- Job: carry light from an LED board to the face of a household carrier, where it shows as a ring-shaped eye. There are two eyes, 62 mm left and right of the middle.
- Datum: the carrier's vertical axis, y forward; heights count from the floor. The face is a cylinder of radius 189 with a wall 2.8 mm thick, and the eyes' centres lie 155.5 mm up.
- Slots in the face: four arcs on a 36 mm circle, each 2.4 mm wide and 70° long between the centres of its round ends, with gaps on the diagonals. They run straight forward.
- Bosses for 2.2 mm screws end at y 163, 8 mm to either side of each eye's centre.
- LED board: 40 mm round, on the same screws; its front face belongs at y 159.5.
- The light should fill each arc evenly and end flush with the face.

The carrier sells 30,000 a year, and a second tool for the other eye would be unwelcome.

The face curves away sideways, so the arcs have to be about 21 mm long near the middle and 8 mm at the outer side. That makes left and right eyes differ, yet each is the same above and below its centre. Turned upside down, one moulding fits the other eye, and one tool serves both.

White, light-passing polycarbonate spreads the light along the arcs. They stand on a round plate, 40 mm across and 1.5 mm thick, which covers the whole board and keeps all four in place. White material also loses light on the way, so with equal LEDs the 21 mm near the middle shows dimmer than the 8 mm at the outer side, and the eye isn't even. The board's designer is therefore asked for a series resistor to each LED, so that those under the long parts are driven harder, by a ratio measured on a first sample. The board has to be turned upside down with the ring, which keeps its stronger LEDs toward the middle in both eyes. In the turned one the plug lies above the eye's centre instead of below it, and the lead must reach it there.

A draft of 0.8° lets the long arcs leave the mould. The longest narrows from 2.4 to 1.8 mm, which leaves 0.3 mm a side in its slot. The other three are 0.1 mm slimmer a side, 2.2 mm wide at their roots. With 2.4 mm they would have narrowed so little where they enter the wall that only 0.07 mm a side would be left on the outer arc, and 0.11 mm at the outer ends of the upper and lower ones, while two mouldings, each within ±0.15 mm across the 36 mm circle, can differ by 0.15 mm a side. The slimmer arcs have 0.17 and 0.21 mm there, and at the face no gap is wider than 0.37 mm. The ends are trimmed to the face's curve, 0.05 mm below it.

Two posts behind the plate, 2 mm high, space the board off to make room for the LEDs. The board's own screws pass through them.

The model, in CadQuery:

```python
"""Light ring of the left eye, in its place on the carrier: the front is -y, the left +x, and z counts from the floor."""

import math
import cadquery as cq

SMALL_CLEAR = 2.5
SMALL_BOSS = 4.6


def toward(start, distance, angle):
    return start[0] + distance * math.cos(math.radians(angle)), start[1] + distance * math.sin(math.radians(angle))


FACE_Z = 155.5
FACE_R = 189
EYE_X = 62
EYE_D = 36
EYE_LINE = 2.4
ARC_SLIM = 0.1  # a side, on all arcs but the longest: they have narrowed less where they enter the wall
EYE_BASE, EYE_BOARD, EYE_BOARD_D, EYE_SCREWS = 163, 159.5, 40, [(8, 0), (-8, 0)]  # ahead of the centre


def eye_plane(depth):
    """A workplane centred on the eye, facing the front."""
    return cq.Workplane("XZ", origin=(EYE_X, -depth, FACE_Z))


def turn(profile, place, bearing, angle):
    """Revolves a profile of corners (radius, height) about a place (x, z), starting at a bearing."""
    c, s = math.cos(math.radians(bearing)), math.sin(math.radians(bearing))
    plane = cq.Plane(origin=(place[0], -EYE_BASE, place[1]), xDir=(c, 0, s), normal=(s, 0, -c))
    return cq.Workplane(plane).polyline(profile).close().revolve(angle, (0, 0), (0, 1))


def eye_arc(middle, grow):
    """One arc of light, round at its ends and narrowing toward the front."""
    eye, radius, height = (EYE_X, FACE_Z), EYE_D / 2, FACE_R - EYE_BASE
    wide = EYE_LINE / 2 + grow
    slim = wide - height * math.tan(math.radians(0.8))
    first, last = middle - 35, middle + 35

    bar = [(radius - wide, 0), (radius + wide, 0), (radius + slim, height), (radius - slim, height)]
    end = [(0, 0), (wide, 0), (slim, height), (0, height)]
    return (
        turn(bar, eye, first, 70)
        .union(turn(end, toward(eye, radius, first), first + 180, 180))
        .union(turn(end, toward(eye, radius, last), last, 180))
    )


# Four arcs of light with gaps on the diagonals.
longest = eye_arc(180, 0)  # toward the carrier's middle
outer, upper, lower = [eye_arc(middle, -ARC_SLIM) for middle in (0, 90, 270)]
drum = cq.Workplane("XY").circle(FACE_R - 0.05).extrude(230)
arcs = outer.union(upper).union(longest).union(lower).intersect(drum)

base = eye_plane(EYE_BASE - 1.5).circle(EYE_BOARD_D / 2).extrude(1.5)
bosses = (
    eye_plane(EYE_BOARD)
    .pushPoints(EYE_SCREWS)
    .circle((SMALL_BOSS + 0.2) / 2)
    .extrude(EYE_BASE - 1.5 - EYE_BOARD)
)
holes = (
    eye_plane(EYE_BOARD - 1)
    .pushPoints(EYE_SCREWS)
    .circle(SMALL_CLEAR / 2)
    .extrude(EYE_BASE - EYE_BOARD + 2)
)

result = base.union(arcs).union(bosses).cut(holes)
```
